In the outdoor half of a window air conditioner, a propeller pushes air through the condenser. The shroud must guide that air and the water the propeller throws.

Datum: middle of the cabinet's lower front edge; x right, y outdoors, z up; mm.

- Propeller: axis at x -40, z 149. Blades 260 across, y 243 to 287. A ring 288 across at y 284 to 287 picks up water from the pan.
- Condenser: fins x -180 to 153, z 6 to 298. Its frame's front face is at y 297, with M4 threads at x -198 and 171, z 70 and 250.
- Pan: floor at z 1, with raised beads up to z 5.5 for x above 52. Condensate must pass under the shroud there.
- A brace with an M4 thread meets the front at x -168, z 276, y 258.
- Cabinet inside: x ±211.3, top z 304.3.
- Wet, up to about 65 °C; 200,000 a year.

Constant wetting and a large, thin shape suit injection-moulded polypropylene. It does not corrode, and the part opens along one pull.

The shroud is a box, 354 mm wide and 39 mm deep, open towards the condenser. It encloses the water ring, so thrown water stays inside and is blown on the fins.

A round throat, 12 mm long, surrounds the front part of the blades. Its smallest radius is 133.8 mm against the blades' 130, which leaves 3.8 mm: little leakage, yet room for the moulding to warp slightly.

Walls are 2 mm. Four holes in 2.5 mm ears take the condenser's screws, and one in the front wall takes the brace. The lower edge stands just above the pan's floor on the left. From x 25 to the right it is cut away to about z 6, which clears the beads and lets water run in to the ring.

The part in CadQuery (millimetres):

```python
"""Shroud."""

import math
import cadquery as cq

WIDTH = 424
HALF = WIDTH / 2
WALL, DRAFT, RIB_DRAFT = 2.5, 1, 0.6  # mouldings
CLEAR = 4.6
PAN_T = 1
BEAD_H = 4.5
STUD_Z = PAN_T + BEAD_H
CONDENSER_X, CONDENSER_PITCH, CONDENSER_FRONT = -180, 1.5, 297
FINS = 6
STACKS = 37
FAN_X, FAN_Z = -40, 149
SHROUD_Y = 258
PROP_R = 130
SHROUD_X, SHROUD_TOP, SHROUD_GAP = (-190.5, 163.5), 300, 4
BRACE = (-168, 276)
PACK_END = CONDENSER_X + STACKS * FINS * CONDENSER_PITCH


def beside(reach, heights):
    """x and z of screws that stand out from both ends of the pack."""
    return [(x, z) for x in (CONDENSER_X - reach, PACK_END + reach) for z in heights]


SHROUD_FIX = (18, [70, 250])
SHROUD_SCREWS = beside(*SHROUD_FIX)


def across(y, x=0, z=0):
    """The workplane at depth y, seen from the room."""
    return cq.Workplane("XZ", origin=(x, y, z))


def grown(span, by):
    return span[0] - by, span[1] + by


def block(xs, zs, ys, r=0, draft=DRAFT):
    """A block with corners of radius r, drawn at depth ys[0], that narrows by the draft towards ys[1]."""
    depth = ys[0] - ys[1]
    inset = abs(depth) * math.tan(math.radians(draft))

    def outline(by):
        sketch = cq.Sketch().rect(xs[1] - xs[0] - 2 * by, zs[1] - zs[0] - 2 * by)
        return sketch.vertices().fillet(r - by).reset() if r else sketch

    return (
        across(ys[0], sum(xs) / 2, sum(zs) / 2)
        .placeSketch(outline(0), outline(inset).moved(cq.Location(cq.Vector(0, 0, depth))))
        .loft()
    )


def peg(at, d, ys, draft=RIB_DRAFT):
    """A round peg at x, z, of diameter d at depth ys[0], that narrows by the draft towards ys[1]."""
    depth = ys[0] - ys[1]
    inset = abs(depth) * math.tan(math.radians(draft))
    return (
        across(ys[0], *at)
        .circle(d / 2)
        .workplane(offset=depth)
        .circle(d / 2 - inset)
        .loft()
    )


SHROUD_T, SHROUD_THROAT = 2, 10


def shroud_room():
    return block(grown(SHROUD_X, -SHROUD_T), (-30, SHROUD_TOP - SHROUD_T), (CONDENSER_FRONT, SHROUD_Y + SHROUD_T), 4)


y, rear = SHROUD_Y, CONDENSER_FRONT

# screw ears
ears = (
    across(rear)
    .pushPoints([(sum(SHROUD_X) / 2, z) for z in SHROUD_FIX[1]])
    .rect(SHROUD_X[1] - SHROUD_X[0] + 30, 40)
    .extrude(WALL)
    .edges("|Y")
    .fillet(3)
    .cut(across(rear).pushPoints(SHROUD_SCREWS).circle(CLEAR / 2).extrude(WALL))
)

shroud = (
    block(SHROUD_X, (-20, SHROUD_TOP), (rear, y), 6)
    .union(ears)
    .cut(shroud_room())
    .cut(block((-HALF, HALF), (-40, PAN_T + 0.45), (y, rear), 0, RIB_DRAFT))  # stands in the pan
    .cut(block((FAN_X + 65, HALF), (-40, STUD_Z + 0.6), (y, rear), 0, RIB_DRAFT))  # clears the beads, and lets the condensate pass
    .union(peg((FAN_X, FAN_Z), 2 * (PROP_R + SHROUD_GAP + SHROUD_T), (y, y - SHROUD_THROAT), DRAFT))
    .cut(peg((FAN_X, FAN_Z), 2 * (PROP_R + SHROUD_GAP), (y + SHROUD_T, y - SHROUD_THROAT), DRAFT))
    .cut(across(y + SHROUD_T, *BRACE).circle(CLEAR / 2).extrude(SHROUD_T))
)

result = shroud
```
